This link joins two free hinges behind the left shoulder of an arm support. Datum: the first hinge's axis; x outward, y down, z rearward, in mm.

**First hinge**
- Crossed roller bearing 20 × 36 × 8, from z = 29 to 37. A plate with six M3 screws on radius 21, at 60° steps from 10° below x, clamps its outer ring.
- The hub below ends at z = 27. A 5 mm stop pin, 40° below x on radius 23, reaches into its slot.

**Second hinge**
- 8 mm pin parallel to y at x = 88, z = 26, from y = −1 to 41.
- The next link has two knuckles at y = 10.85 and 29.15. Each needs 11.3 with its bushes, and a radius of 7.6.
- Its flat stop flanks lie 8.2 from the pin's axis and reach 5.5 sideways. They must land after 60° either way.

**Also**
- A cover screws to the underside: two M3 at x = 50 and 63, z = 31.2.
- A 100 N pull tilts the bearing with up to 37 N m and loads the stops with 28 N m.
- 300 a year.

The stops set the material: 28 N m on a lever of at most 5.5 mm is at least 5.1 kN on small faces. 7075-T6 bears that at low weight, and at 300 a year the link is milled from plate and anodised.

The head starts at z = 27.5, half a millimetre off the hub. A lip 1.5 mm thick with a 31 mm bore carries the bearing's outer ring. The seat is 36.02 mm, so the ring slips in, and it is 0.05 mm shallower than the bearing, so the clamping plate grips the ring and not the link.

The arm drops 20 mm to the second hinge. It is 7.5 mm thick, with a pocket that leaves a 3 mm web and full-height rims.

At the end stands a block 42 mm high, cut by two slots into three knuckles. The slots' flat floors lie 8.2 mm from the pin's axis: they are the stops, so no extra piece is needed. The underside is flat at y = 39.7 for the cover's screws.

The part in OpenSCAD (millimetres):

```openscad
// Inner link left. The right link is drawn first, with y up; the mirror at the end turns y down.

$fn = 96;

PIVOT_BEARING = [20, 36, 8];
PIVOT_NIP = 0.05;
LINK_Z = 27.5;
LINK_RIB_Z = 35;
LINK_WEB = 3;
LINK_LIP = 1.5;
LINK_HEAD_R = 20.5;
LIMIT_R = 23;
LIMIT_ANGLE = -40;
LIMIT_PIN_D = 5;
LINK_LOW_Y = -39.7;
BLOCK_X = 70.5;
BLOCK_Z = [22, 38];
LINK_ARM = [[45, LINK_LOW_Y + 20, 20], [BLOCK_X + 1, LINK_LOW_Y, 0], [BLOCK_X + 1, -1, 0], [64, 36, -37]];  // as circles that the outline runs round
LINK_POCKET = [[30, -19, 4.5], [42, -25, 5], [62, -25, 5], [62, -10, 5], [31, -2, 4.5]];
KEEPER_R = 21;
KEEPER_EAR_R = 3.6;
KEEPER_SCREWS = 6;
KEEPER_BORE = 31;
KEEPER_TAP = 5;
DROP_SCREWS = [50, 63];
DROP_SCREW_Z = 31.2;
DROP_TAP = 5.5;
HINGE_AT = [88, -20, 26];
KNUCKLE_R = 7.6;
KNUCKLE_FLOOR = 8.2;
LINK_H = 42;
HINGE_D = 8;
KNUCKLE_MID = 7;
KNUCKLE_T = 9.2;
BUSH_FLANGE = 1;
HINGE_PLAY = 0.05;
KNUCKLE_GAP = KNUCKLE_T + 2 * (BUSH_FLANGE + HINGE_PLAY);
KNUCKLE_Z = (KNUCKLE_MID + KNUCKLE_GAP) / 2;
CORE = 2.5;  // of an M3 thread
UNDERSIZE = 0.02;
BOND_GAP = 0.02;
FAR = 400;
eps = 0.01;

function polar(radius, angle, centre = [0, 0]) =
    [centre[0] + radius * cos(angle), centre[1] + radius * sin(angle)];

function bearing_of(start, end) = atan2(end[1] - start[1], end[0] - start[0]);

function way_of(a, b) =
    bearing_of(a, b) - asin((b[2] - a[2]) / norm([b[0] - a[0], b[1] - a[1]]));

function arc(c, from, sweep) =
    let (steps = round(abs(sweep) / 2) + 1)
    [for (i = [0:steps]) polar(c[2], from + sweep * i / steps, c)];

// The face inside a belt that runs anticlockwise round circles [x, y, r]; r < 0 is a hollow, r = 0 a corner.
module belt(circles) {
    n = len(circles);
    ways = [for (k = [0:n - 1]) way_of(circles[k], circles[(k + 1) % n])];
    polygon([
        for (k = [0:n - 1])
            let (
                c = circles[k],
                way = ways[(k + n - 1) % n],
                turn = ((ways[k] - way) % 360 + 360) % 360,
                sweep = c[2] < 0 ? turn - 360 : turn
            )
            each (c[2] == 0 ? [[c[0], c[1]]] : arc(c, way - 90, sweep))
    ]);
}

// Extrudes a face from one height to another.
module prism(low, high) {
    translate([0, 0, low]) linear_extrude(high - low) children();
}

// Cylinders along Z.
module holes(diameter, low, high, places = [[0, 0]]) {
    for (at = places)
        translate([at[0], at[1], low]) cylinder(d = diameter, h = high - low);
}

// Blind threads from a face down to floor, and their core holes three pitches further.
module tapped(size, face, floor_z, places = [[0, 0]]) {
    holes(size, floor_z, face + eps, places);
    holes(CORE, floor_z - 3 * (size - CORE), face + eps, places);
}

// Faces joined into one, with its inside corners rounded.
module blended(radius) {
    offset(r = -radius) offset(delta = radius) children();
}

SEAT_Z = LINK_Z + LINK_LIP;
PIVOT_TOP = SEAT_Z + PIVOT_BEARING[2];
LINK_BACK_Z = PIVOT_TOP - PIVOT_NIP;
PIVOT_SEAT = PIVOT_BEARING[1] + BOND_GAP;
PIVOT_CHAMFER = 0.3;
KEEPERS = [for (k = [0:KEEPER_SCREWS - 1]) polar(KEEPER_R, LIMIT_ANGLE + 360 * (k + 0.5) / KEEPER_SCREWS)];
KEEPER_EARS = [for (at = KEEPERS) [at[0], at[1], KEEPER_EAR_R]];
LIMIT_AT = polar(LIMIT_R, LIMIT_ANGLE);

module keeper_outline() {
    belt(KEEPER_EARS);
}

// The place of a cover screw, with Z pointing down.
module under_link(x, y) {
    translate([x, y, DROP_SCREW_Z]) rotate([90, 0, 0]) children();
}

module inner_link_right() {
    x = HINGE_AT[0];
    y = HINGE_AT[1];
    z = HINGE_AT[2];

    difference() {
        union() {
            prism(LINK_Z, LINK_RIB_Z)
                blended(4) {
                    keeper_outline();
                    belt(concat([[0, 0, LINK_HEAD_R]], LINK_ARM));
                }
            prism(LINK_RIB_Z, LINK_BACK_Z)
                belt(concat([[LIMIT_AT[0], LIMIT_AT[1], LIMIT_PIN_D - 1]], KEEPER_EARS));
            translate([0, y, 0])
                rotate([90, 0, 0])
                    prism(-LINK_H / 2, LINK_H / 2)
                        belt([[BLOCK_X, BLOCK_Z[0], 0], [x, z, KNUCKLE_R], [BLOCK_X, BLOCK_Z[1], 0]]);
        }

        prism(LINK_Z + LINK_WEB, LINK_RIB_Z + eps) belt(LINK_POCKET);

        for (middle = [y - KNUCKLE_Z, y + KNUCKLE_Z])
            translate([x - KNUCKLE_FLOOR, middle - KNUCKLE_GAP / 2, 0])
                cube([FAR, KNUCKLE_GAP, FAR]);
        rotate([90, 0, 0]) holes(HINGE_D, -FAR, FAR, [[x, z]]);

        holes(KEEPER_BORE, LINK_Z - eps, SEAT_Z + eps);
        holes(PIVOT_SEAT, SEAT_Z, LINK_BACK_Z + eps);
        translate([0, 0, LINK_BACK_Z - PIVOT_CHAMFER])
            cylinder(
                h = PIVOT_CHAMFER + eps,
                r1 = PIVOT_SEAT / 2,
                r2 = PIVOT_SEAT / 2 + PIVOT_CHAMFER + eps
            );
        holes(LIMIT_PIN_D - UNDERSIZE, LINK_Z - eps, LINK_BACK_Z + eps, [LIMIT_AT]);
        tapped(3, LINK_BACK_Z, LINK_BACK_Z - KEEPER_TAP, KEEPERS);

        for (at = DROP_SCREWS)
            under_link(at, LINK_LOW_Y) tapped(3, 0, -DROP_TAP);
    }
}

mirror([0, 1, 0]) inner_link_right();
```
